- Job: closes one end of a welded, weatherproof vehicle hull and carries the fittings there.
- Datum: hull centreline and ground, seen from outside; x to the right, heights in mm.
- Hull: 490 wide, top at 540. The sloping floor meets this end at 252. Each side wall has a top rim 28 wide.
- A recess pan enters from the top: x ±152, down to 342, 54 deep. A lid seal must run round it on a level seat at 540, reaching 82 in from the outer face.
- Stop button: 22 mm body at (200, 469).
- Camera unit: 97 x 18 body entering at (0, 310), with M4 screws at x ±65.
- Bumper rail: M5 screws at x 0 and ±200, height 267; 8.4 mm rubber lead sleeve at x 150, to be gripped.
- Load: contact at 0.28 m/s with a 350 kg vehicle, about 14 J, cushioned by the bumper.
- Damp greenhouse air; 100 a year.

The plate has to join the hull by tight seams and give the lid seal an unbroken seat round a deep notch. I use 2 mm S235, laser cut, bent, welded in and powder coated with the hull.

The outline is 490 mm wide and runs from 250 to 540 mm, so its lower edge overlaps the end of the floor. The notch matches the recess: 304 mm wide and cut down to the 342 mm level. On each side of it a 64.5 mm wide flange folds inward to a depth of 82 mm, filling the space between the recess and the side wall's rim. Slots at the outer ends of the bends let the corners stay upright and close the ends of those rims. Each slot is 2.5 mm wide and runs 8 mm down, past the rim, so left open it would let water into the hull: it is filled with weld, and the seams are ground flush where the lid seal crosses them.

A 102 x 26 mm window passes the camera unit. Holes of 5.4 and 6.4 mm take closed, pressed-in M4 and M5 nuts, so the screws leave no leak. The 8 mm lead hole squeezes the 8.4 mm sleeve.

The part in FreeCAD (millimetres):

```python
"""Mast end plate. Heights above ground run along y; the outer face lies on z = 0 and the hull is toward -z."""

import math

import FreeCAD as App
import Part
from FreeCAD import Vector

HULL_Y = 245
HULL_TOP = 540
SHEET_T = 2
RIM_W = 28  # flange round the hull's top
END_Z = 250  # lower edge of the plate
RECESS_Y, RECESS_Z, RECESS_DEEP = 152, 342, 54
STOP_AT, LEAD_HOLE = (200, 469), 8
BUMPER_Z = 267
BUMPER_SCREWS = (-200, 0, 200)
BUMPER_LEAD = 150
BEZEL_Z = 310
BEZEL_SCREW = 65
CAMERA_W = 18
CAMERA_HOLES = 86
BUTTON_HOLE = 22.3
CLINCH_HOLE = {4: 5.4, 5: 6.4, 6: 8.7}


def grid(pitch, at=(0, 0)):
    """The corners of a rectangle, or the ends of a line."""
    return [(at[0] + x, at[1] + y) for x in sorted({-pitch[0] / 2, pitch[0] / 2}) for y in sorted({-pitch[1] / 2, pitch[1] / 2})]


def flange(at, out, side, width, t, leg, angle=90):
    """A flange bent from a blank's edge at an inside radius of one thickness. at: the edge's middle on the inside face;
    out: the way off the blank; side: the way it folds; leg: its straight length."""
    axis = out.cross(side)
    centre = at + side * t - axis * (width / 2)

    def spot(r, a, on=0):
        c, s = math.cos(math.radians(a)), math.sin(math.radians(a))
        return centre + out * (on * c + r * s) + side * (on * s - r * c)

    inside, outside = [Part.Arc(spot(r, 0), spot(r, angle / 2), spot(r, angle)).toShape() for r in (t, 2 * t)]
    straight = Part.makePolygon([spot(t, angle), spot(t, angle, leg), spot(2 * t, angle, leg), spot(2 * t, angle)])
    root = Part.makeLine(spot(2 * t, 0), spot(t, 0))
    profile = Part.Wire([inside] + straight.Edges + [outside, root])
    return Part.Face(profile).extrude(axis * width)


def holes(points, d):
    """Round holes, to be taken from the sheet."""
    return [Part.makeCylinder(d / 2, SHEET_T, Vector(x, y, -SHEET_T)) for x, y in points]


def rounded(width, height, r, at):
    """A piece of sheet with round corners, centred on at."""
    box = Part.makeBox(width, height, SHEET_T, Vector(at[0] - width / 2, at[1] - height / 2, -SHEET_T))
    return box.makeFillet(r, [e for e in box.Edges if e.BoundBox.ZLength > SHEET_T / 2])


def slot(length, width, at):
    """An upright slot with round ends, centred on at."""
    x, y = at
    r, h = width / 2, length / 2 - width / 2
    a, b = Vector(x - r, y - h, -SHEET_T), Vector(x + r, y - h, -SHEET_T)
    c, d = Vector(x + r, y + h, -SHEET_T), Vector(x - r, y + h, -SHEET_T)
    outline = Part.Wire([
        Part.Arc(a, Vector(x, y - h - r, -SHEET_T), b).toShape(),
        Part.makeLine(b, c),
        Part.Arc(c, Vector(x, y + h + r, -SHEET_T), d).toShape(),
        Part.makeLine(d, a),
    ])
    return Part.Face(outline).extrude(Vector(0, 0, SHEET_T))


def end_plate_blank():
    """The outline with its bend reliefs, and the holes for stop button, camera and bumper; the notch is cut later."""
    rim = HULL_Y - RIM_W - 0.5
    blank = rounded(2 * HULL_Y, HULL_TOP - END_Z, 2, (0, (END_Z + HULL_TOP) / 2))
    blank = blank.cut(Part.makeBox(2 * rim, 4 * SHEET_T, SHEET_T, Vector(-rim, HULL_TOP - 2 * SHEET_T, -SHEET_T)))
    for at in grid((2 * rim + SHEET_T + 0.5, 0), (0, HULL_TOP)):
        blank = blank.cut(slot(8 * SHEET_T, SHEET_T + 0.5, at))
    cuts = holes([STOP_AT], BUTTON_HOLE)
    cuts.append(rounded(CAMERA_HOLES + 16, CAMERA_W + 8, 3, (0, BEZEL_Z)))
    cuts += holes(grid((2 * BEZEL_SCREW, 0), (0, BEZEL_Z)), CLINCH_HOLE[4])
    cuts += holes([(x, BUMPER_Z) for x in BUMPER_SCREWS], CLINCH_HOLE[5])
    cuts += holes([(BUMPER_LEAD, BUMPER_Z)], LEAD_HOLE)
    return blank.cut(cuts), rim


blank, rim = end_plate_blank()
plate = blank.cut(rounded(2 * RECESS_Y, 2 * (HULL_TOP - RECESS_Z), 1, (0, HULL_TOP)))
for side in (-1, 1):
    plate = plate.fuse(flange(Vector(side * (rim + RECESS_Y) / 2, HULL_TOP - 2 * SHEET_T, -SHEET_T), Vector(0, 1, 0), Vector(0, 0, -1), rim - RECESS_Y, SHEET_T, RECESS_DEEP + RIM_W - 2 * SHEET_T))

result = plate.removeSplitter()
Part.show(result)
```
